This tray holds the burning charcoal in a covered grill: 40 N of fuel at about 540 °C. Air must reach the fuel from below, ash must fall through, and the cold tray must lift out by hand. One per grill, 30,000 a year.

Take the top of the two supporting ledges as zero.

- The ledges run along front and rear. The upright faces behind them are 500 apart and their inner edges 474 apart.
- The end walls are 725.8 apart. Lips inside them, 722.2 apart, hang down to 2 above zero.
- Two cooking grids rest on the tray's edge, together 715 × 494 and 10 high, with frames of 6 mm rod. They bring 175 N including food.
- Food should lie 80 to 120 above the surface that carries the fuel.
- The ash pan's rim is 99 below zero. Its open area is 596 wide and reaches from 208 behind the centre to 254 in front.

Rain may reach it between uses.

Fire, ash and rain rule out paint, so the tray is 1.0 mm DC04EK, enamelled. At this volume it is deep drawn in one piece, which leaves no seams to burn out.

It hangs by a flange of 714 × 494. The grids' end rods lie over the ledges, so the food's weight passes straight down instead of bending the flange. At 540 °C the tray grows about 5.2 in length and 3.6 in depth; it has 11.8 and 6 to do so. Cold, it lifts out between the end lips with 8.2 to spare.

A depth of 90 puts the grid tops 100 above the bed and leaves 9 to the ash pan. The walls slope 10° and the mouth's corners have a 60 radius, for the draw.

The bed has 48 slots of 50 × 8, all above the pan's opening. Between their rows stand seven beads, 6 high. They stiffen the flat bed and make it bow upward, away from the pan, when hot.

Slots of 100 × 20 in the end flanges take the fingers. Slots are punched after drawing, so they keep their shape.

The model, in FreeCAD:

```python
"""Charcoal tray."""

import math

import FreeCAD as App
import Part
from FreeCAD import Vector

SHEET = 1.0
TRAY_W, TRAY_MOUTH, TRAY_H, TRAY_SLOPE, TRAY_R = 714, (636, 454, 60), 90, 10, 6
TRAY_SLOT, TRAY_PITCH, TRAY_SLOTS, TRAY_GRIP = (50, 8), (72, 62), (8, 6), (100, 20)
TRAY_BEAD, TRAY_BEAD_H, TRAY_BEAD_SLOPE = (370, 34), 6, 55
GRID_D = 494
FRAME_R = 12

ORIGIN, UP = Vector(0, 0, 0), Vector(0, 0, 1)


def corners(width, length, radius):
    """Centres of the corner arcs, anticlockwise; a slot along y has only two."""
    x, y = width / 2 - radius, length / 2 - radius
    if x == 0:
        return [Vector(0, -y, 0), Vector(0, y, 0)]
    return [Vector(x, -y, 0), Vector(x, y, 0), Vector(-x, y, 0), Vector(-x, -y, 0)]


def sides(centres):
    """Angle of the outward normal, start and end of each straight side."""
    turn = 360 / len(centres)
    return [(i * turn, c, centres[(i + 1) % len(centres)]) for i, c in enumerate(centres)]


def rounded(centres, radius, z, height):
    """Upright prism whose outline runs at the given radius round the centres."""
    turn = 360 / len(centres)

    def out(angle):
        a = math.radians(angle)
        return Vector(radius * math.cos(a), radius * math.sin(a), 0)

    edges = []
    for angle, start, end in sides(centres):
        edges.append(Part.makeLine(start + out(angle), end + out(angle)))
        arc = Part.Arc(end + out(angle), end + out(angle + turn / 2), end + out(angle + turn))
        edges.append(arc.toShape())
    face = Part.Face(Part.Wire(edges))
    return face.translated(Vector(0, 0, z)).extrude(Vector(0, 0, height))


def drawn(t, centres, low, high, low_radius, high_radius):
    """Sloping wall of a sheet, with its two bends, all round the centres.

    low and high are the sharp corners of the underside, as (distance from the centres, z),
    and the radii are those of the underside. Returns the solids of the wall and the
    distances at which the flat sheet begins, below and above.
    """
    low, high = Vector(low[0], 0, low[1]), Vector(high[0], 0, high[1])
    out = 1 if high.x > low.x else -1
    wall = (high - low).normalize()
    normal = Vector(-wall.z, 0, wall.x) * out
    middle = (UP + normal).normalize()

    # Centres of the bends
    run = Vector(out * math.tan(UP.getAngle(normal) / 2), 0, -1)
    low_bend = low - run * low_radius
    high_bend = high + run * high_radius

    a, b, c, d = [
        [centre + direction * r for direction in (UP, middle, normal)]
        for centre, r in (
            (low_bend, -low_radius),
            (high_bend, high_radius),
            (high_bend, high_radius + t),
            (low_bend, t - low_radius),
        )
    ]
    section = Part.Face(Part.Wire([
        Part.Arc(*a).toShape(),
        Part.makeLine(a[2], b[2]),
        Part.Arc(*b).toShape(),
        Part.makeLine(b[0], c[0]),
        Part.Arc(*c).toShape(),
        Part.makeLine(c[2], d[2]),
        Part.Arc(*d).toShape(),
        Part.makeLine(d[0], a[0]),
    ]))

    solids = []
    for angle, start, end in sides(centres):
        side = section.rotated(ORIGIN, UP, angle)
        solids.append(side.translated(start).extrude(end - start))
        solids.append(side.translated(end).revolve(end, UP, 360 / len(centres)))
    return solids, low_bend.x, high_bend.x


def spaced(pitch, count):
    return [(i - (count - 1) / 2) * pitch for i in range(count)]


def tray_form():
    mouth, mouth_r = corners(*TRAY_MOUTH), TRAY_MOUTH[2]
    bed_r = mouth_r - TRAY_H * math.tan(math.radians(TRAY_SLOPE))
    solids, bed_flat, flange_flat = drawn(
        SHEET, mouth, (bed_r, -TRAY_H), (mouth_r, 0), TRAY_R + SHEET, TRAY_R
    )

    flange = rounded(corners(TRAY_W, GRID_D, FRAME_R), FRAME_R, 0, SHEET)
    flange = flange.cut(rounded(mouth, flange_flat, 0, SHEET))
    bed = rounded(mouth, bed_flat, -TRAY_H, SHEET)

    # Beads between the rows of slots stiffen the bed, and make it bow away from the ash pan when hot
    length, width = TRAY_BEAD
    bead = corners(width, length, width / 2)
    crown_r = width / 2 - TRAY_BEAD_H * math.tan(math.radians(TRAY_BEAD_SLOPE))
    crown_z = TRAY_BEAD_H - TRAY_H
    bead_solids, foot_flat, crown_flat = drawn(
        SHEET, bead, (width / 2, -TRAY_H), (crown_r, crown_z), TRAY_R, TRAY_R
    )
    bead_solids.append(rounded(bead, crown_flat, crown_z, SHEET))
    bead_hole = rounded(bead, foot_flat, -TRAY_H, SHEET)

    places = [Vector(x, 0, 0) for x in spaced(TRAY_PITCH[0], TRAY_SLOTS[0] - 1)]
    bed = bed.cut([bead_hole.translated(p) for p in places])
    solids += [s.translated(p) for p in places for s in bead_solids]

    return flange.multiFuse([bed] + solids)


def tray_openings():
    def slot(length, width):
        return rounded(corners(width, length, width / 2), width / 2, -TRAY_H, 2 * TRAY_H)

    air, grip = slot(*TRAY_SLOT), slot(*TRAY_GRIP)
    openings = [
        air.translated(Vector(x, y, 0))
        for x in spaced(TRAY_PITCH[0], TRAY_SLOTS[0])
        for y in spaced(TRAY_PITCH[1], TRAY_SLOTS[1])
    ]
    openings += [
        grip.translated(Vector(x, 0, 0))
        for x in spaced((TRAY_W + TRAY_MOUTH[0]) / 2 + TRAY_R / 2, 2)
    ]
    return openings


# Its flange fills the step of the ledges, which locates it and sends the air up through the fuel
result = tray_form().cut(tray_openings())
Part.show(result)
```
